- Hangs from an air cylinder, reaches past a held layer of crates and pushes the layer below into line.
- Datum: middle of the yoke's top edge, on its front face; depth down, inward toward the crates, mm.
- Yoke: M6 at x ±20.5, depths 8 and 39; 8 mm sleeves round the upper two stand out 4.
- With the jaw closed, both layers' faces lie 22 inward. The held one ends at depth 329; the lower one is pushed at about 345.
- Inner side of the foot: a sliding pad 190 × 70 × 5, centred at depth 373, on two M4 screws at x ±36. Above it a glued rubber stop, 190 × 20 × 6, must meet the held crates 2 after the pad touches.
- Outer side: a bar on two M6 screws at x ±76, depth 373, with clinch nuts in the jaw. Ribs 4 thick at x ±50, tabs 19 long at depths 86 and 210.
- Neighbouring jaws come as near as x ±105.
- 362 N; damp hall; 80 a year.

The foot must touch the lower layer while the stem stays clear of the held one, so the sheet steps inward. It is 5 mm S355, laser cut, bent twice, drilled, tapped and reamed, and zinc plated with its ribs on.

The step is 17 mm, between depths of 250 and 330 mm. With the 5 mm pad it makes up the 22 mm. The slope is also the seat of the rubber stop. The jaw ends at 412 mm, which gives the pad its full height.

The stem is 116 mm wide and the foot 200 mm, at least 5 mm clear of the neighbours on each side.

Six 35 mm holes lighten the stem. At the top row the bare sheet would see 362 × 242 / (46 × 25/6) = 457 MPa, more than S355 stands, so the ribs have to carry it.

The M4 holes are tapped in the sheet; the M6 clinch nuts sit in 8.7 mm holes. Two 4.5 mm holes lie above the pad's screws.

The part in CadQuery (millimetres):

```python
"""Centring jaw."""

from math import atan2, degrees, radians, tan
import cadquery as cq

CLEAR = {3: 3.4, 4: 4.5, 6: 6.6, 8: 9, 10: 11}
SLIP = 0.05
YOKE_H = 47
YOKE_HOLES = (41, 31)
SLEEVE_D = 8
JAW_T, JAW_R = 5, 5
SHEET_T = 4
STEM_W = 116
HOLE_D = 35
HOLE_PITCH = 46
FIRST_ROW = 103
RIB_X = 50
TABS = (86, 210)
TAB_L = 19
TAB_PLAY = 0.2
RELIEF_D = 3
CENTRING_H, CENTRING_W, CENTRING_SHOULDER = 412, 200, 193
STEP, STEP_TOP, STEP_END = 17, 250, 330
BAR_SCREW_X, BAR_SCREW_Z = 76, 373
SMALL_HOLE_X, SMALL_HOLE_Z, SMALL_HOLE_D = 6, 341, 4.5
CLINCH_HOLE = 8.7
PAD_H = 70
PAD_TOP = 338
PAD_SCREW_X = 36
QUARTERS = ((-1, -1), (1, -1), (1, 1), (-1, 1))


def grid(width, height):
    return [(sx * width / 2, sy * height / 2) for sx, sy in QUARTERS]


def both_sides(half):
    """The corners of a symmetric outline from those of its right half."""
    return [*half, *[(-x, z) for x, z in reversed(half)]]


def bend(y, z):
    """Selects the edge across the jaw at a corner of its side profile."""
    return cq.selectors.NearestToPointSelector((0, y, z))


def corners_between(low, high):
    """Selects the edges through the jaw at the corners of its face between two heights."""
    return cq.selectors.BoxSelector((-CENTRING_W, -1, low - 1), (CENTRING_W, 1, high + 1))


JAW_SCREWS = [(x, z - YOKE_H / 2) for x, z in grid(*YOKE_HOLES)]
JAW_SLEEVES = JAW_SCREWS[2:]
PAD_SCREWS = [(s * PAD_SCREW_X, -PAD_TOP - PAD_H / 2) for s in (-1, 1)]
STEM_HOLES = [(s * HOLE_PITCH / 2, -FIRST_ROW - k * HOLE_PITCH) for k in range(3) for s in (-1, 1)]
STEP_ANGLE = degrees(atan2(STEP, STEP_END - STEP_TOP))
STEP_SHIFT = JAW_T * tan(radians(STEP_ANGLE / 2))  # the outer face's corners lie so much lower

SLOTS = [(s * RIB_X, -depth) for depth in TABS for s in (-1, 1)]
RELIEFS = [
    (x + dx, z + dz)
    for x, z in SLOTS
    for dx, dz in grid(SHEET_T + TAB_PLAY, TAB_L + TAB_PLAY - RELIEF_D + 0.4)
]

# A jaw seen from outside
centring_corners = [
    (STEM_W / 2, 0),
    (STEM_W / 2, -CENTRING_SHOULDER),
    (CENTRING_W / 2, 2 - STEP_TOP),
    (CENTRING_W / 2, -CENTRING_H),
]
face = (
    cq.Workplane("XZ", origin=(0, 2 * STEP, 0))
    .polyline(both_sides(centring_corners))
    .close()
    .extrude(4 * STEP)
    .edges(corners_between(-CENTRING_SHOULDER, 0))
    .fillet(2)
    .edges(corners_between(-CENTRING_H, -CENTRING_H))
    .fillet(3)
)

inner = [(0, 0), (0, -STEP_TOP), (STEP, -STEP_END), (STEP, -CENTRING_H)]
outer = [
    (STEP - JAW_T, -CENTRING_H),
    (STEP - JAW_T, -STEP_END - STEP_SHIFT),
    (-JAW_T, -STEP_TOP - STEP_SHIFT),
    (-JAW_T, 0),
]
jaw = (
    cq.Workplane("YZ", origin=(-CENTRING_W, 0, 0))
    .polyline(inner + outer)
    .close()
    .extrude(2 * CENTRING_W)
    .edges(bend(*inner[1]) + bend(*outer[1]))
    .fillet(JAW_R)
    .edges(bend(*inner[2]) + bend(*outer[2]))
    .fillet(JAW_R + JAW_T)
    .intersect(face)
)

# Lightening holes, screw holes, and slots with reliefs for the ribs' tabs
jaw = (
    jaw.copyWorkplane(cq.Workplane("XZ", origin=(0, -JAW_T, 0)))
    .pushPoints(STEM_HOLES)
    .hole(HOLE_D)
    .pushPoints(JAW_SCREWS)
    .hole(CLEAR[6])
    .pushPoints(SLOTS)
    .rect(SHEET_T + TAB_PLAY, TAB_L + TAB_PLAY)
    .cutBlind(-2 * STEP)
    .pushPoints(RELIEFS)
    .hole(RELIEF_D)
    .pushPoints([(s * BAR_SCREW_X, -BAR_SCREW_Z) for s in (-1, 1)])
    .hole(CLINCH_HOLE)
    .pushPoints([(s * SMALL_HOLE_X, -SMALL_HOLE_Z) for s in (-1, 1)])
    .hole(SMALL_HOLE_D)
    .pushPoints(PAD_SCREWS)
    .hole(4)
    .pushPoints(JAW_SLEEVES)
    .hole(SLEEVE_D + SLIP)
)

result = jaw
```
